When a winch cable is wound right up, its end fitting would strike the pulley head. We need a buffer that rides on the fitting. The datum is the buffer's top, on the cable's axis. The cable is 0.8 mm thick. The fitting is a flat plastic wedge that starts 4 mm below the datum, 7 mm wide there and 17.5 mm wide at 51 mm down. It is 5.5 mm thick, of which 1.75 mm lies on one side of the cable's axis and 3.75 mm on the other. The buffer goes on over the cable from above, has to stay put without fasteners, and should keep the fitting's snap-on lid shut. When the cable trails, it meets a nylon guard with a 6 mm slot in it, which it must not enter. The winch's clutch limits the pull to 160 N. Salt water, sun; 12,000 a year.

A soft sleeve that grips the wedge needs no fasteners. I mould it in EPDM rubber, which stands sun and salt water.

It is 27 mm long and covers the upper part of the wedge. The pocket follows the wedge's taper, so it can't slide further down, and it is 0.3 mm thinner than the fitting, so the rubber squeezes the lid shut. The pocket lies 1 mm off centre, as the fitting does, which keeps the cable in the middle of the buffer.

The top is 11 mm square with well-rounded corners, too wide for the 6 mm slot. Above the fitting lie 4 mm of solid rubber to take the blow, with a 1.5 mm hole for the cable. Below, the outside grows to 19.5 × 11.5 mm along with the wedge, so the walls beside it don't thin out.

The part in FreeCAD (millimetres):

```python
"""Cushion."""

import FreeCAD as App
import Part
from FreeCAD import Vector

CUSHION_L = 27
CUSHION_TOP = 11
CUSHION_FOOT = (19.5, 11.5)
END_TOP = -4
END_FOOT = -51
END_W = (7, 17.5)
END_T = 3.5
LID_T = 2


def rounded_rect(width, depth, radius, z):
    x, y = width / 2 - radius, depth / 2 - radius
    centers = [(x, y), (-x, y), (-x, -y), (x, -y)]
    arcs = [
        Part.makeCircle(radius, Vector(cx, cy, z), Vector(0, 0, 1), 90 * i, 90 * (i + 1))
        for i, (cx, cy) in enumerate(centers)
    ]
    edges = []
    for i, arc in enumerate(arcs):
        following = arcs[(i + 1) % 4]
        edges += [arc, Part.makeLine(arc.Vertexes[-1].Point, following.Vertexes[0].Point)]
    return Part.Wire(edges)


terminator_outline = [
    (END_W[0] / 2, END_TOP),
    (-END_W[0] / 2, END_TOP),
    (-END_W[1] / 2, END_FOOT),
    (END_W[1] / 2, END_FOOT),
]

top = rounded_rect(CUSHION_TOP, CUSHION_TOP, CUSHION_TOP / 2 - 0.5, 0)
foot = rounded_rect(*CUSHION_FOOT, 1.5, -CUSHION_L)
cushion = Part.makeLoft([top, foot], True)

# a tight pocket for the terminator
pocket_points = [Vector(x, END_T / 2 - 0.15, z) for x, z in terminator_outline]
pocket = Part.Face(Part.makePolygon(pocket_points + pocket_points[:1])).extrude(
    Vector(0, -(END_T + LID_T - 0.3), 0)
)
cord_hole = Part.makeCylinder(0.75, -2 * END_TOP, Vector(0, 0, 0), Vector(0, 0, -1))

result = cushion.cut(pocket).cut(cord_hole)
Part.show(result)
```
